Inside a rover's sealed box, one carrier holds the electronics and the battery's dock, so that all of it can be wired on a bench and lifted in. The datum is the box's centre, at the top of four M4 inserts spaced 224 x 132 mm. Room inside is 270 x 166 mm and 118 mm high. The power board's six M3 holes lie at 29 and 29 ± 70 mm to the right and 36 ± 33 mm to the rear; the driver's four at 62 ± 41 mm right and 36 ± 26 mm to the front. An autopilot, 84 x 44 mm, is glued down at the front left. The dock stands upright at the left, with M4 threads 44 mm apart across and 50 mm in height, centred 20 mm to the rear and 60 mm up; the pack slides out upwards. Dock and pack weigh 0.72 kg and see 2 g. Fifty a year.

Flat boards and one upright dock call for a floor with a single upturned flange. I laser-cut it from 2 mm 5052 aluminium and bend it once, at a 2 mm inner radius.

The floor is 240 x 150 mm, which leaves at least 8 mm from the mounting holes' centres to the edges and room to lower it into the box. Ten 4.2 mm holes take clinched standoffs for the two boards; the floor under the autopilot stays plain. The power board's three rear holes set the floor's depth: their centres lie 69 mm back and the floor ends at 75, which leaves the 6 mm or so that a clinched M3 standoff needs. A floor 148 mm deep would leave only 5, so that the edge bulges and the grip suffers. At 150 mm there are still 8 mm to the box's wall at front and rear.

The flange is 72 mm wide and reaches 100 mm up, past the dock's upper screws at 85 mm. Standing the pack on end saves floor and lets it lift straight out. At 2 g, 0.72 kg pushes with 14 N at about 60 mm up: 0.84 N m on 72 x 2² / 6 = 48 mm³ is 18 MPa in the bend.

The part in FreeCAD (millimetres):

```python
"""Electronics plate."""

import math
import FreeCAD as App
import Part
from FreeCAD import Vector

CLEAR = {3: 3.4, 4: 4.5, 5: 5.5, 6: 6.6, 8: 9, 10: 10.5}  # clearance holes by thread
BOSSES = (224, 132)
TRAY_W = 240
TRAY_D = 150  # leaves 6 from the rear standoffs' centres to the edge
TRAY_T = 2
DOCK_Y, DOCK_FLANGE_W, DOCK_FLANGE_H, DOCK_SCREWS, DOCK_SCREWS_Z = 20, 72, 100, (44, 50), 60
STANDOFF_D = 4.2
POWER_AT = (29, 36)
POWER_HOLES = [(x, y) for x in (-70, 0, 70) for y in (-33, 33)]
DRIVER_AT = (62, -36)
DRIVER_HOLES = (82, 52)


def corners(size, at=(0, 0)):
    return [(at[0] + i * size[0] / 2, at[1] + j * size[1] / 2) for i in (-1, 1) for j in (-1, 1)]


TRAY_BEND_X = -TRAY_W / 2
STANDOFFS = [(POWER_AT[0] + x, POWER_AT[1] + y) for x, y in POWER_HOLES] + corners(DRIVER_HOLES, DRIVER_AT)
DOCK_HOLES = corners(DOCK_SCREWS, (DOCK_Y, DOCK_SCREWS_Z))


def tray_floor():
    floor = Part.makeBox(TRAY_W, TRAY_D, TRAY_T, Vector(-TRAY_W / 2, -TRAY_D / 2, 0))
    floor = floor.makeFillet(6, [e for e in floor.Edges if e.BoundBox.ZLength > TRAY_T / 2])
    holes = [Part.makeCylinder(CLEAR[4] / 2, TRAY_T + 2, Vector(x, y, -1)) for x, y in corners(BOSSES)]
    holes += [Part.makeCylinder(STANDOFF_D / 2, TRAY_T + 2, Vector(x, y, -1)) for x, y in STANDOFFS]
    return floor.cut(holes)


def tray_bend():
    """The quarter bend from the floor up to the flange."""
    y = DOCK_Y - DOCK_FLANGE_W / 2

    def at(radius, angle):
        a = math.radians(angle)
        return Vector(TRAY_BEND_X + radius * math.cos(a), y, 2 * TRAY_T + radius * math.sin(a))

    outer, inner = 2 * TRAY_T, TRAY_T
    profile = Part.Wire([
        Part.Arc(at(outer, 270), at(outer, 225), at(outer, 180)).toShape(),
        Part.LineSegment(at(outer, 180), at(inner, 180)).toShape(),
        Part.Arc(at(inner, 180), at(inner, 225), at(inner, 270)).toShape(),
        Part.LineSegment(at(inner, 270), at(outer, 270)).toShape(),
    ])
    return Part.Face(profile).extrude(Vector(0, DOCK_FLANGE_W, 0))


def tray_flange():
    """The upright for the battery dock: across, and height above the plate's underside."""
    x, a, low = TRAY_BEND_X - 2 * TRAY_T, DOCK_Y - DOCK_FLANGE_W / 2, 2 * TRAY_T
    flange = Part.makeBox(TRAY_T, DOCK_FLANGE_W, DOCK_FLANGE_H - low, Vector(x, a, low))
    top_corners = [e for e in flange.Edges
                   if e.CenterOfMass.z > DOCK_FLANGE_H - 0.01 and e.BoundBox.XLength > TRAY_T / 2]
    flange = flange.makeFillet(6, top_corners)
    return flange.cut([Part.makeCylinder(CLEAR[4] / 2, TRAY_T + 2, Vector(x - 1, y, z), Vector(1, 0, 0))
                       for y, z in DOCK_HOLES])


def make_electronics_plate():
    return tray_floor().multiFuse([tray_bend(), tray_flange()]).removeSplitter()


result = make_electronics_plate()
Part.show(result)
```
